- One of two bars that hold a robot's battery down, each running lengthwise over it. 600 a year.
- The battery is 320 long and weighs 9 kg. If the robot is tipped over, each bar takes half of that, 44 N.
- Each bar rests on two spacers with M4 threads in their tops, 344 mm apart.
- The spacers' tops are 6 mm above the battery. An 8 mm foam pad, 160 x 20, goes in between and is glued to the bar.
- Beside the bar's centreline, the battery's handle starts 48 mm to one side and a frame rail 30 mm to the other. Leads run along below that rail, and their clamp reaches to 21 mm from the centreline. Above the spacers 55 mm are free.
- It comes off with hand tools whenever the battery is changed.

A flat strip is the obvious shape, so I check it first. With 44 N in the middle of a 344 mm span, a strip of 26 x 1.5 mm would bow by about 24 mm and let the battery go. Folding up both edges cures that. As a channel 26 mm wide and 11 mm high, the same sheet bows by 0.25 mm, at about 42 MPa.

The open side faces up. The flat bottom then lies on the spacers and takes the glued foam, which it squeezes from 8 to 6 mm. The screw heads sit inside the channel, where a key reaches them from above.

It is 360 mm long with a 4.5 mm hole near each end, 8 mm from the edge. At 26 mm wide it stays 35 mm from the handle, 17 mm from the rail and 8 mm from the leads' clamp. Galvanised DX51D, laser-cut, deburred all round for the hands that lift it out, and folded twice, needs no further finish.

The model, in build123d:

```python
"""Battery strap."""

from functools import cache
from build123d import *

BATTERY_X = -10
BATTERY_L = 320
TRAY_T = 1.5
STRAP_Y = 60
STRAP_W = 26
STRAP_H = 11
CLEAR = {3: 3.4, 4: 4.5, 5: 5.5, 6: 6.6, 8: 9}  # clearance holes
SIDES = (1, -1)  # left, right


def grid(x, y, pitch):
    """Four holes about (x, y)."""
    return [(x + i * pitch[0] / 2, y + j * pitch[1] / 2) for i in SIDES for j in SIDES]


TRAY_BOLTS = grid(BATTERY_X, 0, (BATTERY_L + 24, 2 * STRAP_Y))


def folded(path, t, r=None):
    """Section of a sheet of thickness t that lies left of the path, folded with inside radius r at each corner."""
    points = [Vector(p) for p in path]
    lefts = [Vector(a.Y - b.Y, b.X - a.X).normalized() for a, b in zip(points, points[1:])]
    mitres = [lefts[0], *[(m + n) / (1 + m.dot(n)) for m, n in zip(lefts, lefts[1:])], lefts[-1]]
    others = [p + m * t for p, m in zip(points, mitres)]
    face = Face(Wire.make_polygon(points + others[::-1]))
    for p, q, m, n in zip(points[1:], others[1:], lefts, lefts[1:]):
        for corner, radius in zip((q, p) if m.cross(n).Z > 0 else (p, q), (r or t, (r or t) + t)):
            face = face.fillet_2d(radius, [face.vertices().sort_by_distance(corner)[0]])
    return face


def bore(plane, spots, d, depth):
    """Holes that reach depth to each side of the plane."""
    with Locations(*[plane.location * Pos(*spot) for spot in spots]):
        Cylinder(d / 2, 2 * depth, mode=Mode.SUBTRACT)


@cache
def make_battery_strap():
    """A channel from spacer to spacer; with both straps off the battery lifts straight out between the rails."""
    half, holes = STRAP_W / 2, [(x - BATTERY_X, 0) for x, _ in TRAY_BOLTS[::2]]
    with BuildPart() as strap:
        extrude(Plane.YZ * folded([(-half, STRAP_H), (-half, 0), (half, 0), (half, STRAP_H)], TRAY_T), holes[0][0] + 8, both=True)
        bore(Plane.XY, holes, CLEAR[4], TRAY_T)
    return strap.part


result = make_battery_strap()
```
